Between an aircraft's motor firewall and its main bulkhead, 77.5 mm further aft, two upright cheeks splay 16° each, and a level plate is wanted that stiffens them against about 10 N sideways at the firewall and carries the power electronics. Measured from the firewall's rear face and the centreline, the cheeks' inner faces lie 21.5 mm out in front and 43.8 mm at the bulkhead; each cheek has slots of 13.6 x 1.6 mm centred 20 and 60 mm along it, and the bulkhead has two more, 24 mm each side. A circuit board stands above on M2.5 posts at 9.5 and 51.5 mm, 16.5 mm each side, a 44 x 27 mm motor controller is taped below, centred at 30.5 mm, and leads pass down at 73.5 mm (two, 6 mm each side of the middle) and near 61 mm (one 27 mm out on each side); 1,000 a year.

The plate works as a shear web, so it fills the whole trapezium between its four neighbours: 43 mm wide in front and 87.5 mm at the bulkhead. A sideways push then loads it in its own plane, where 1.5 mm is stiff.

It is routed from 1.5 mm phenolic laminate, which fits the 1.6 mm slots with room for glue. Six tabs, drawn 12 mm long with chamfered corners, place it before it is bonded. Inside corners have 2.2 mm reliefs, so the round cutter leaves nothing that would hold a tab off its seat. They also trim the tabs to 11.5 mm, which gives about 0.5 mm of play at each end of a slot; the tabs thus set the plate's height, and its edges, which butt on the four neighbours, the rest.

Four 2.7 mm holes take the posts' screws. A notch in the rear edge, 20 mm wide and 10 mm deep, passes the two power leads. Two windows of 18 x 12 mm pass the others. A further window, 28 x 16 mm, lies over the controller.

The model, in FreeCAD:

```python
"""Nose shelf. It fills the room between firewall, cheeks and bulkhead.
x runs aft, and the firewall's rear face lies at x = 88.5; y is measured from the centreline, z up from the shelf's underside."""

import math
import FreeCAD as App
import Part
from FreeCAD import Vector

BAY_HALF = 45.5  # half the width between the body's flat inner walls; the frame's two side plates, behind the bulkhead, are bonded to them
PLATE_T, RELIEF_D, WINDOW_R, TAB, TAB_CHAMFER = 1.5, 2.2, 4, 12, 0.5
INNER_HALF = BAY_HALF - PLATE_T
FIREWALL_X = 87
BULKHEAD_X = 166
CHEEK_SPLAY = 16
SHELF_TABS = (20, 60)
SHELF_TAB_Y = 24
SHELF_NOTCH = (10, 20)
SHELF_WINDOWS = [(121, 0, 28, 16), (151, 27, 18, 12), (151, -27, 18, 12)]  # over the controller; for harness and throttle lead
POWER_X = 129
POWER_HOLES = (42, 33)
POWER_HOLES_X = -10
BOARD_SCREW = 2.7
NOSE_FROM = FIREWALL_X + PLATE_T


def corners(size, x=0):
    return [(x + i * size[0] / 2, j * size[1] / 2) for i in (-1, 1) for j in (-1, 1)]


def cheek_y(x):
    """The middle of the right cheek; in the bulkhead it meets that of the side plate."""
    return INNER_HALF + PLATE_T / 2 - (BULKHEAD_X + PLATE_T / 2 - x) * math.tan(math.radians(CHEEK_SPLAY))


def cheek_place(x):
    """The point on the right cheek's inner face; x runs along the cheek from the firewall."""
    splay = math.radians(CHEEK_SPLAY)
    return (NOSE_FROM + x * math.cos(splay) + PLATE_T / 2 * math.sin(splay),
            cheek_y(NOSE_FROM) + x * math.sin(splay) - PLATE_T / 2 * math.cos(splay))


def tabbed(outline, tabs):
    """The outline with tabs (x, y, length) that stand out from its edges by one plate, their corners led in; it runs anticlockwise."""
    points = []
    for a, b in zip(outline, outline[1:] + outline[:1]):
        a, b = Vector(*a), Vector(*b)
        way = (b - a).normalize()
        out = Vector(way.y, -way.x, 0) * PLATE_T
        points.append(a)
        here = [((Vector(x, y, 0) - a).dot(way), length) for x, y, length in tabs if abs((Vector(x, y, 0) - a).dot(out)) < 1e-6]
        for at, length in sorted(t for t in here if 0 < t[0] < (b - a).Length):
            start, end = a + way * (at - length / 2), a + way * (at + length / 2)
            rise, lead = out * (1 - TAB_CHAMFER / PLATE_T), way * TAB_CHAMFER
            points += [start, start + rise, start + out + lead, end + out - lead, end + rise, end]
    return points


def plate(outline, tabs=(), windows=(), holes=()):
    """outline: corners; windows: x, y, length, height; holes: x, y, diameter."""
    points = tabbed(outline, tabs)
    piece = Part.Face(Part.makePolygon(points + points[:1])).extrude(Vector(0, 0, PLATE_T))
    depth = PLATE_T + 2
    cutters = []
    for a, b, c in zip(points[-1:] + points, points, points[1:] + points[:1]):
        into, on = (b - a).normalize(), (c - b).normalize()
        if into.cross(on).z < -0.9:
            away = (on - into).normalize()
            relief = Part.makeCylinder(RELIEF_D / 2, depth)
            # the cylinder's seam faces the open side of the corner
            relief.Placement = App.Placement(b + away * (RELIEF_D / 2 - 0.2) - Vector(0, 0, 1), App.Rotation(Vector(1, 0, 0), away))
            cutters.append(relief)
    for x, y, length, height in windows:
        window = Part.makeBox(length, height, depth, Vector(x - length / 2, y - height / 2, -1))
        upright = [e for e in window.Edges if e.BoundBox.ZLength > depth / 2]
        cutters.append(window.makeFillet(max(min(WINDOW_R, length / 4, height / 4), RELIEF_D / 2), upright))
    for x, y, d in holes:
        cutters.append(Part.makeCylinder(d / 2, depth, Vector(x, y, -1)))
    return piece.cut(cutters)


half = lambda x: cheek_y(x) - PLATE_T / 2 / math.cos(math.radians(CHEEK_SPLAY))
right = [(BULKHEAD_X - SHELF_NOTCH[0], SHELF_NOTCH[1] / 2), (BULKHEAD_X, SHELF_NOTCH[1] / 2), (BULKHEAD_X, half(BULKHEAD_X)), (NOSE_FROM, half(NOSE_FROM))]
tabs = [*(cheek_place(x) for x in SHELF_TABS), (BULKHEAD_X, SHELF_TAB_Y)]
holes = [(x, y, BOARD_SCREW) for x, y in corners(POWER_HOLES, POWER_X + POWER_HOLES_X)]

result = plate([(x, -y) for x, y in right[::-1]] + right, [(x, way * y, TAB) for x, y in tabs for way in (1, -1)], SHELF_WINDOWS, holes)
Part.show(result)
```
